Inside an electronic pipette, one part must hold the drive in line: a 20 mm round motor below, a cylinder with a 14.2 mm mouth seated 33 mm above the motor's face, both screwed 12.5 mm to each side of the axis, and between them a nut, 11.4 mm across and 5 mm high, that rises from 1 to 26 mm above that face without turning, by an arm 4 mm wide reaching 14 mm forward, and pushes a 9 mm piston with up to 6 N. Measured from the axis at the motor's face (x back, y sideways, z up), it also carries a circuit board, top at z −18.6, with screws at (0, ±18), (−20, 0) and (25, 0); a cell of 8 x 32 x 20 mm centred at x 16.8, bottom at z −13.4, plus 1.35 mm for a cushion behind; the front shell's bosses at x −16.8, y ±8.7, z 51; and the rear cover's screw at x 29, z −0.5. The first three of the board's screws also hold the base. The nut's arm has a finger, 2.5 x 3 mm, at x −12.7, which reaches 17.1 mm below the nut to press the home switch on the board; no lead may get under it. The piston's seal, 13 mm across, lies in the cylinder's mouth with its underside at z 34.2. The board's USB-C socket, which needs 9.3 x 3.5 mm, faces sideways at x −11, y 19.5, and the base's opening round it must be shut. We need 10,000 a year, for dry rooms at 15 to 40 °C.

Motor, nut and cylinder must share one axis, so one moulding in PA6-GF30 locates all three; the glass keeps the tall guide stiff.

- A 2 mm plate carries the motor, centred by a ring underneath.
- The nut's guide rises from the plate with walls of about 1.7 mm. Its bore is 11.8 mm at the top and widens downward with the draft. A 4.2 mm keyway takes the arm.
- A 1.6 mm roof closes the guide, with a 9.5 mm hole for the piston. A 14.1 mm spigot on it, 1.2 mm high, centres the cylinder.
- Four legs reach down to the board.
- The cell stands in a pocket of 9.35 x 32.6 mm, open at the top.
- An upright wall, about 1.8 mm thick at the screws, meets the shell's bosses.

The mould parts at the plate: the lower half forms the guide's bore and the upper half the pocket. Slides form the cross holes.

The model, in CadQuery:

```python
"""Frame. The brief's datum, the axis at the motor's face, lies at (5, 0, 25) here."""

import cadquery as cq
from math import radians, tan

WALL = 2
DRAFT = 0.6
PILOT = 1.7
CLEAR = 2.4
BOSS = 4.4
BITE = 5.6
SWITCH = (4.2, 3.6, 1.9)
SWITCH_TRAVEL = 1.5
SWITCH_H = SWITCH[2] + SWITCH_TRAVEL
DRIVE_X = 5
MOTOR = (20, 14)
MOTOR_Z = 25
MOTOR_EARS = 12.5
PISTON_D = 9
PLATE_Z, FRAME_TOP, SPIGOT, FINGER_X = MOTOR_Z + WALL, 58, 1.2, -12.7  # the spigot centres the cylinder and carries the seal
SEAL_D = 10
GLAND = 2.1
BOARD_Z, BOARD_T, BATTERY, BATTERY_AT = 5.2, 1.2, (8, 32, 20), (21.8, 0, 11.6)
CUSHION_GAP = 1.35
LEGS, BOARD_LEG = [(DRIVE_X, 18), (DRIVE_X, -18), (-15, 0)], (30, 0)
USB_X, USB_Y, USB_SHELL, USB_PLUG = -6, 19.5, (9.3, 3.5), (12.8, 7.2)  # USB-C: the mouth's place, room for the socket's shell and for the plug's grip
FRAME_SCREWS, FRAME_FACE = [(8.7, 76), (-8.7, 76)], (-11.8, -10)  # y z; x of the two faces
COVER_SCREWS = [(20, 133.5), (34, 24.5)]  # x z


def pin(at, way, d, length, draft=DRAFT):
    """A round boss or hole, d across at its start; it narrows by the draft, or widens if that is negative."""
    return cq.Solid.makeCone(d / 2, d / 2 - length * tan(radians(draft)), length, cq.Vector(*at), cq.Vector(*way))


def block(at, size, length, draft=DRAFT):
    """A rectangular boss or hole, centred on at, going up or down by length; it narrows by the draft, or widens if that is negative."""
    change = 2 * abs(length) * tan(radians(draft))
    return (
        cq.Workplane("XY", origin=at)
        .rect(*size)
        .workplane(offset=length)
        .rect(size[0] - change, size[1] - change)
        .loft(ruled=True)
    )


UP, DOWN = (0, 0, 1), (0, 0, -1)


def frame_bore():
    """The nut's guide: a bore, and a keyway for its arm."""
    top, key = FRAME_TOP - 1.6, 1.5 - FINGER_X
    keyway = block((DRIVE_X - key / 2, 0, top), (key, 4.2), -48, -DRAFT)
    return keyway.union(cq.Workplane(obj=pin((DRIVE_X, 0, top), DOWN, 2 * 5.9, 48, -DRAFT)))


POCKET_AT, POCKET = (BATTERY_AT[0] + CUSHION_GAP / 2, *BATTERY_AT[1:]), (BATTERY[0] + CUSHION_GAP, BATTERY[1] + 0.6)


def battery_pocket():
    return block(POCKET_AT, POCKET, 20, -DRAFT)


def battery_holder():
    """The rounded block round the battery's pocket, down from the plate."""
    depth = PLATE_Z - (BATTERY_AT[2] - 1.6)
    inset = depth * tan(radians(DRAFT))
    width, length = POCKET[0] + 3.2, POCKET[1] + 3.2
    start = cq.Sketch().rect(width, length).vertices().fillet(1.5)
    end = cq.Sketch().rect(width - 2 * inset, length - 2 * inset).vertices().fillet(1.5 - inset)
    return (
        cq.Workplane("XY", origin=(*POCKET_AT[:2], PLATE_Z))
        .placeSketch(start, end.moved(cq.Location(cq.Vector(0, 0, -depth))))
        .loft()
    )


board, (x, z) = BOARD_Z + BOARD_T, COVER_SCREWS[1]
columns = [(DRIVE_X, y) for y in (MOTOR_EARS, -MOTOR_EARS)]
legs = [*LEGS, BOARD_LEG]

# centres the motor
ring = (
    cq.Workplane("XY", origin=(DRIVE_X, 0, MOTOR_Z))
    .circle(MOTOR[0] / 2 + 1.5)
    .circle(MOTOR[0] / 2 + 0.05)
    .extrude(-2)
    .cut(cq.Workplane("XY", origin=(DRIVE_X, 0, MOTOR_Z)).box(6.6, 30, 10))
)

# keeps leads from under the nut's finger
shroud = block(
    (DRIVE_X + FINGER_X - 0.5, 0, board + SWITCH_H), (5.2, 7.4), MOTOR_Z - board - SWITCH_H, -DRAFT
)

# shuts the base's opening round the socket
wall_length = DRIVE_X - USB_X + USB_PLUG[0] / 2 + 0.8
wall = block(
    (DRIVE_X - wall_length / 2, USB_Y - 0.6, board), (wall_length, 1.2), MOTOR_Z + 1 - board, -DRAFT
).cut(cq.Workplane("XY", origin=(USB_X, USB_Y, board)).box(USB_SHELL[0], 4, 2 * USB_SHELL[1]))

# the plate
frame = (
    cq.Workplane("XY", origin=(2.5, 0, MOTOR_Z))
    .rect(30, 26)
    .extrude(WALL)
    .edges("|Z")
    .fillet(2)
    .union(cq.Workplane("XY", origin=(DRIVE_X, 0, MOTOR_Z)).slot2D(42, 8, 90).extrude(WALL))
    .union(cq.Workplane("XY", origin=(*LEGS[2], MOTOR_Z)).circle(3.5).extrude(WALL))
)

# the nut's tower, with the screws' columns
tower = (
    cq.Sketch()
    .circle(7.9)
    .rect(2, 2 * MOTOR_EARS)
    .push([(-8, 0)])
    .rect(16, 8)
    .reset()
    .push([(0, MOTOR_EARS), (0, -MOTOR_EARS)])
    .circle(BOSS / 2 + 0.2)
    .reset()
    .clean()
)
frame = frame.union(
    cq.Workplane("XY", origin=(DRIVE_X, 0, PLATE_Z))
    .placeSketch(tower)
    .extrude(FRAME_TOP - PLATE_Z, taper=DRAFT)
)

frame = (
    frame
    .union(block((sum(FRAME_FACE) / 2, 0, PLATE_Z), (2.8, 23.6), FRAME_SCREWS[0][1] + 3 - PLATE_Z))
    .union(battery_holder())
    .union(block((x - 3.5, 0, PLATE_Z), (7, BOSS), -5))
    .union(ring)
    .union(shroud)
    .union(wall)
    .union(
        cq.Workplane("XY", origin=(DRIVE_X, 0, FRAME_TOP))
        .circle((SEAL_D + 2 * GLAND - 0.1) / 2)
        .extrude(SPIGOT)
    )
)
for a, b in legs:
    frame = frame.union(cq.Workplane(obj=pin((a, b, board), UP, BOSS - 0.2, MOTOR_Z - board, -DRAFT)))

# the bore, the battery's pocket and the piston's hole
frame = (
    frame
    .cut(frame_bore())
    .cut(battery_pocket())
    .cut(
        cq.Workplane("XY", origin=(DRIVE_X, 0, FRAME_TOP + SPIGOT))
        .circle((PISTON_D + 0.5) / 2)
        .extrude(-4)
    )
)

# the screws' holes
frame = (
    frame
    .cut(cq.Workplane("XY", origin=(0, 0, board)).pushPoints(legs).circle(PILOT / 2).extrude(BITE + 1.6))
    .cut(cq.Workplane("XY", origin=(0, 0, MOTOR_Z)).pushPoints(columns).circle(PILOT / 2).extrude(BITE + 0.8))
    .cut(cq.Workplane("XY", origin=(0, 0, FRAME_TOP)).pushPoints(columns).circle(PILOT / 2).extrude(-BITE - 0.8))
    .cut(
        cq.Workplane("YZ", origin=(FRAME_FACE[0] - 1, 0, 0))
        .pushPoints(FRAME_SCREWS)
        .circle(CLEAR / 2)
        .extrude(4)
    )
    .cut(cq.Workplane("YZ", origin=(x, 0, z)).circle(PILOT / 2).extrude(-BITE))
)

result = frame
```
